Branches and weed must be kept off a boat's propeller. Design the guard round it, 40 a year.

Datum: the propeller's axis and the mid-plane of its blades. The propeller is 280 in diameter. Above it lies a flat aluminium plate, underside 153 over the axis, at least 50 wide but for its rounded aft corners; it covers 40 ahead of and 40 behind the mid-plane, and the guard is welded to it. Below, on the centre line, an upright fin 6 thick comes from ahead and ends 21.5 ahead of the mid-plane. There it spans from 138 to 160 under the axis; its top edge rises forward, to 124 under the axis at 50 ahead of the mid-plane. The fin is fitted last, from below.

Going astern, both drives together can press a branch on the guard's aft edge with up to 1,080 N, near its foot. It stays in fresh water, painted.

A plain ring, 306 mm outside, just touches the plate above and can be welded there along its full 80 mm. With a 6 mm wall its bore is 294 mm, which leaves 7 mm round the blades. It is a strip of 5052-H32, laser cut, rolled and closed with one seam. A turned ring would waste nearly all of its blank.

Held only at the top, the ring would swing forward when a branch presses on its foot. The fin can stop that. A notch 7.5 mm wide and 20 mm deep is cut in the forward edge at the bottom. The fin enters it from below with 0.75 mm of play each side, so it also steadies the ring sideways.

The notch's end lies 1.5 mm behind the fin's tail. That would stop a push from astern, but not one from ahead, where the top weld would work alone. The drives can press as hard that way. At the foot, 300 mm below the weld, 1,080 N would twist each side of the ring with 1,080 x 300 / 2 = 162,000 N mm, which is 3 x 162,000 / (80 x 6²) = 169 MPa of shear. Beside a weld 5052 yields at about 50 MPa in shear, so with the notch alone the ring would start to bend back at about a third of that push.

So the foot is tied to the fin. Two upright lugs of 5052-H32, 6 mm thick, 20 mm high and 40 mm long, are welded inside the ring, flush with the notch's sides, and run from 20 to 60 mm ahead of the mid-plane. The weld lies along their outer sides, which leaves the fin's way clear. Each lug takes 540 N, 10 mm above the ring, on 20 mm of weld with a 3 mm throat: 6 x 540 x 10 / (3 x 20²) = 27 MPa of bending and 540 / (3 x 20) = 9 MPa of shear.

Once the fin is in, a stainless M6 x 30 bolt with a lock nut goes through the lugs and the fin, 50 mm ahead of the mid-plane and 137 mm under the axis, where a spanner clears the ring. The nut is run up only until it touches, so that it doesn't draw the lugs together. The fin's designer is asked for an upright slot there, 6.6 mm wide and 10 mm high, because a rolled ring's foot may lie a little high or low. The lugs' holes are 6.6 mm too, so the foot gives at most 0.6 mm from the middle of its play. Then the bolt holds it both ways, and bears on the fin with 1,080 N / (6 x 6 mm) = 30 MPa.

The part in OpenSCAD (millimetres):

```openscad
// Weed guard. It hangs from the plate above. The fin's tail steadies it in the notch, and a bolt through two lugs ties its foot to the fin.
//
// z runs forward along the propeller's axis from the guard's aft edge, 40 behind the blades' mid-plane; y points up.

$fn = 360;
eps = 0.01;

BRACKET = 6;
PAD = 10;
LUG = 12;
FLAT_Z = 335;
POD_Z = 160;
GUARD_W = 80;
GUARD_NOTCH = [7.5, 20];
FOOT_LUG = [20, 40];  // height and length
FOOT_BOLT = [6.6, 90];  // hole for M6, and its z
FLANGE_Z = FLAT_Z - LUG - PAD;
GUARD_R = FLANGE_Z - POD_Z;

module block(length, width, z0, z1, at = [0, 0]) {
    translate([at[0] - length / 2, at[1] - width / 2, z0])
        cube([length, width, z1 - z0]);
}

module tube(d, wall, length) {
    linear_extrude(length)
        difference() {
            circle(d = d);
            circle(d = d - 2 * wall);
        }
}

lug_y = BRACKET - GUARD_R + FOOT_LUG[0] / 2;
lug_z = GUARD_W - GUARD_NOTCH[1];

difference() {
    union() {
        difference() {
            tube(2 * GUARD_R, BRACKET, GUARD_W);
            block(GUARD_NOTCH[0], 4 * BRACKET, GUARD_W - GUARD_NOTCH[1], GUARD_W + eps, at = [0, -GUARD_R]);
        }
        // the lugs stand on the ring's inner face, flush with the notch's sides
        for (side = [1, -1])
            block(BRACKET, FOOT_LUG[0], lug_z, lug_z + FOOT_LUG[1],
                  at = [side * (GUARD_NOTCH[0] + BRACKET) / 2, lug_y]);
    }
    translate([0, lug_y, FOOT_BOLT[1]])
        rotate([0, 90, 0])
            cylinder(d = FOOT_BOLT[0], h = 4 * BRACKET, center = true);
}
```
